The stator core of a 400 W motor is a 24 mm stack of identical sheets. Please design the sheet.

It works round a ten-pole magnet rotor of 44 mm, up to 4000 rpm (333 Hz). Twelve coils, each of 78 turns of 0.67 mm wire, are wound one to a tooth by a needle that enters between the teeth. The slots are lined with 0.18 mm film. The magnets send about 0.22 mWb through each tooth.

The stack is shrunk into an aluminium bore of 92 JS7 and should still grip at 80 °C. A 3.08 mm pin from the housing, at 270°, reaches in to radius 44.9 and guides it. Peak torque is 1.8 N m. The winding fixture needs something to index on. The stack must be handled as one piece.

We use 480,000 sheets a year, so price per sheet counts.

Price and 333 Hz meet at 0.5 mm M400-50A: 48 sheets, where 0.35 mm would take 69. A progressive die makes them.

The bore is 45 mm, a 0.5 mm gap to the rotor. A tooth 6.5 mm wide carries 0.22 mWb / (6.5 × 24 mm²) = 1.4 T. The yoke behind the slots is about 4.7 mm and carries half of that flux. The slot mouth is 2.6 mm, wide enough for the needle.

The rim is 92.1 mm. Nominally that is 0.1 mm of interference, of which about half is left at 80 °C. A keyway 3.3 mm wide clears the pin; the yoke narrows there to about 3.3 mm, at roughly the flux density of a tooth.

Four half-sheared pegs, 2 mm across, lock each sheet to the next. They sit behind teeth, away from the narrow yoke. So do four rim notches for the fixture.

Pegs in every sheet would also lock each stack to the following one in the die. In every 48th sheet the die therefore punches four 2 mm holes right through in place of the pegs. This sheet ends the stack on the side the pegs point to, so its neighbour's pegs still hold it. The program draws the other 47, and this one with `END_SHEET = True`.

The part in CadQuery (millimetres):

```python
"""Stator lamination."""

import math
import cadquery as cq

SMALL_EDGE = 0.3
SLOTS = 12
SLOT_PITCH = 360 / SLOTS
STATOR_D, STATOR_BORE = 92, 45
SHRINK_FIT = 0.1  # half of it is left at 80 C
SHEET = 0.5
INTERLOCK_D, INTERLOCK_H = 2, 0.25  # half-sheared pegs, which the die presses into the next sheet
INTERLOCK_GRIP = 0.02
INTERLOCK_R, INTERLOCK_ANGLES = 42.5, (15, 105, 195, 285)
END_SHEET = False  # True draws every 48th sheet, with holes in place of its pegs, which parts the stacks in the die
TOOTH_W = 6.5
TOOTH_NECK, TOOTH_ROOT = 24.3, 40  # along the tooth, from the axis
TIP_T, SLOT_MOUTH = 1, 2.6
NOTCH_D, NOTCH_ANGLES = 2.5, (45, 135, 225, 315)
KEYWAY_W, KEYWAY_DEEP = 3.3, 1.4


def polar(r, degrees):
    return r * math.cos(math.radians(degrees)), r * math.sin(math.radians(degrees))


def discs(places, d, height, z=0):
    return cq.Workplane("XY", origin=(0, 0, z)).pushPoints(places).circle(d / 2).extrude(height)


def beside_tooth(along, across):
    """A point given along and across a tooth, in the frame of the slot beside it."""
    c, s = polar(1, SLOT_PITCH / 2)
    return along * c + across * s, along * s - across * c


def slot_points(inner, along_from, along_to, across):
    """A slot about +x: the given points at its mouth, a flank of each tooth, and a ridged floor."""
    half = [*inner, beside_tooth(along_from, across), beside_tooth(along_to, across)]
    return [(x, -y) for x, y in half] + [(along_to / math.cos(math.radians(SLOT_PITCH / 2)), 0)] + half[::-1]


def stator_slot():
    """One slot's corners: x, y and radius."""
    mouth = [(STATOR_BORE / 2 - 1, SLOT_MOUTH / 2), (STATOR_BORE / 2 + TIP_T, SLOT_MOUTH / 2)]
    return [(*p, r) for p, r in zip(slot_points(mouth, TOOTH_NECK, TOOTH_ROOT, TOOTH_W / 2), (0, 0.3, 0.3, 0.5, 2, 0.5, 0.3, 0.3, 0))]


def stator_outline():
    """The rim, with a notch behind every third tooth for the stacking and winding fixtures, and a keyway at the bottom."""
    notches = discs([polar(STATOR_D / 2, a) for a in NOTCH_ANGLES], NOTCH_D, SHEET)
    keyway = (
        cq.Workplane("XY", origin=(0, -STATOR_D / 2, 0))
        .rect(KEYWAY_W, 2 * KEYWAY_DEEP)
        .extrude(SHEET)
        .edges("|Z")
        .fillet(SMALL_EDGE)
    )
    return cq.Workplane("XY").circle((STATOR_D + SHRINK_FIT) / 2).extrude(SHEET).cut(notches).cut(keyway)


def stator_interlocks():
    return [polar(INTERLOCK_R, a) for a in INTERLOCK_ANGLES]


slot = cq.Workplane("XY").polyline([p[:2] for p in stator_slot()]).close().extrude(SHEET)
for x, y, r in stator_slot():
    if r:
        slot = slot.edges("|Z").edges(cq.selectors.NearestToPointSelector((x, y, SHEET / 2))).fillet(r)

lamination = (
    stator_outline()
    .cut(discs([(0, 0)], STATOR_BORE, SHEET))
    .polarArray(0, 0, 360, SLOTS)
    .eachpoint(slot.val(), combine="cut")
)
if not END_SHEET:
    lamination = lamination.union(discs(stator_interlocks(), INTERLOCK_D + INTERLOCK_GRIP, INTERLOCK_H, SHEET))
lamination = lamination.cut(discs(stator_interlocks(), INTERLOCK_D, SHEET if END_SHEET else INTERLOCK_H))

result = lamination
```
